Two of these close the ends of an aluminium controller box, keep splashes out and hold the rubber block through which the leads pass; 6,000 a year. The box's end is 48 x 28 mm with 2.5 mm corners, and from its centre it has ports for 2.9 x 9.5 mm tapping screws at 21 mm across and 10.5 mm up and down, and a groove along top and bottom 11 mm to each side. A 1 mm rubber gasket between the two is squeezed to 0.8 mm, and the rubber block, 23.6 x 12.6 mm and centred 3 mm above the middle, has a flange 26 x 15 mm inside the box that takes the pull of the leads; the room across the box is 60 x 40 mm.

A window, a rim and a small hood in one piece call for moulding. Flame-retardant ABS suits a cover over power electronics. The plate is 2.5 mm thick, so 6.2 mm of each screw bites in the box.

A rim reaches 2 mm over the box's end with 0.15 mm clearance a side. It centres the cap and covers the gasket's edge. The window is 23 x 12 mm, which squeezes the rubber block by 0.3 mm a side, and its edge holds the block's flange against a pull. Above the window a hood stands out 3 mm and sheds drips. Outside, the cap is 51.2 x 31.2 mm, with 1 degree of draft. Four shallow notches carry the box's grooves on over the rim. Nothing but the screws' torque sets how far the gasket is squeezed.

The part in FreeCAD (millimetres):

```python
"""End cap. z = 0 lies on the gasket; x is across the case. The case's deep grooves run on over its rim."""

import math

import FreeCAD as App
import Part
from FreeCAD import Vector

CASE_W = 48
CASE_H = 28
CASE_R = 2.5
PORT_Y = 21
PORT_Z = 10.5
DEEP_GROOVE_Y = 11
CAP_W, CAP_H, CAP_T, CAP_SKIRT, CAP_NOTCH = 51, 31, 2.5, 2.8, (1.4, 0.4)
WINDOW_W = 23
WINDOW_H = 12
WINDOW_Z = 3
HOOD_HIGH = 3
PORTS = [(y * PORT_Y, z * PORT_Z) for y in (-1, 1) for z in (-1, 1)]


def rectangle(w, h, x, y, z):
    corners = [(-1, -1), (1, -1), (1, 1), (-1, 1), (-1, -1)]
    return Part.makePolygon([Vector(x + i * w / 2, y + j * h / 2, z) for i, j in corners])


def rounded_rectangle(w, h, r, y, z):
    arcs = []
    for n, (i, j) in enumerate([(1, 1), (-1, 1), (-1, -1), (1, -1)]):
        centre = Vector(i * (w / 2 - r), y + j * (h / 2 - r), z)
        arcs.append(Part.makeCircle(r, centre, Vector(0, 0, 1), 90 * n, 90 * n + 90))
    edges = []
    for n, arc in enumerate(arcs):
        following = arcs[(n + 1) % 4]
        edges += [arc, Part.makeLine(arc.Vertexes[-1].Point, following.Vertexes[0].Point)]
    return Part.Wire(edges)


def rounded_block(w, h, r, y, z, height):
    return Part.Face(rounded_rectangle(w, h, r, y, z)).extrude(Vector(0, 0, height))


def tapered_block(w, h, r, y, z, height, taper):
    inset = height * math.tan(math.radians(taper))
    low = rounded_rectangle(w, h, r, y, z)
    high = rounded_rectangle(w - 2 * inset, h - 2 * inset, r - inset, y, z + height)
    return Part.makeLoft([low, high], True, True)


cap = tapered_block(CAP_W + 0.2, CAP_H + 0.2, CASE_R + 1, 0, -CAP_SKIRT, CAP_SKIRT + CAP_T, 1)
top_edges = [e for e in cap.Edges if all(abs(v.Z - CAP_T) < 1e-4 for v in e.Vertexes)]
cap = cap.makeFillet(0.6, top_edges)

# the notches widen upwards
spread = 2 * (CAP_SKIRT + CAP_T) * math.tan(math.radians(1))
for x in (-DEEP_GROOVE_Y, DEEP_GROOVE_Y):
    for y in (-(CAP_H + 0.2) / 2, (CAP_H + 0.2) / 2):
        low = rectangle(CAP_NOTCH[0], 2 * CAP_NOTCH[1], x, y, -CAP_SKIRT)
        high = rectangle(CAP_NOTCH[0] + spread, 2 * CAP_NOTCH[1] + spread, x, y, CAP_T)
        cap = cap.cut(Part.makeLoft([low, high], True, True))

cap = cap.cut(rounded_block(CASE_W + 0.3, CASE_H + 0.3, CASE_R, 0, -CAP_SKIRT, CAP_SKIRT))

# hood over the top and upper sides of the window
hood = tapered_block(WINDOW_W + 6, 6.6, 0.6, WINDOW_Z + WINDOW_H / 2 - 0.7, CAP_T, HOOD_HIGH, 2)
hood = hood.cut(tapered_block(WINDOW_W + 1.2, WINDOW_H + 0.8, 1.5, WINDOW_Z, CAP_T, HOOD_HIGH, -2))
cap = cap.fuse(hood).removeSplitter()

cap = cap.cut(rounded_block(WINDOW_W, WINDOW_H, 1.5, WINDOW_Z, 0, CAP_T))
for x, y in PORTS:
    cap = cap.cut(Part.makeCylinder(3.2 / 2, CAP_T, Vector(x, y, 0)))

result = cap.removeSplitter()
Part.show(result)
```
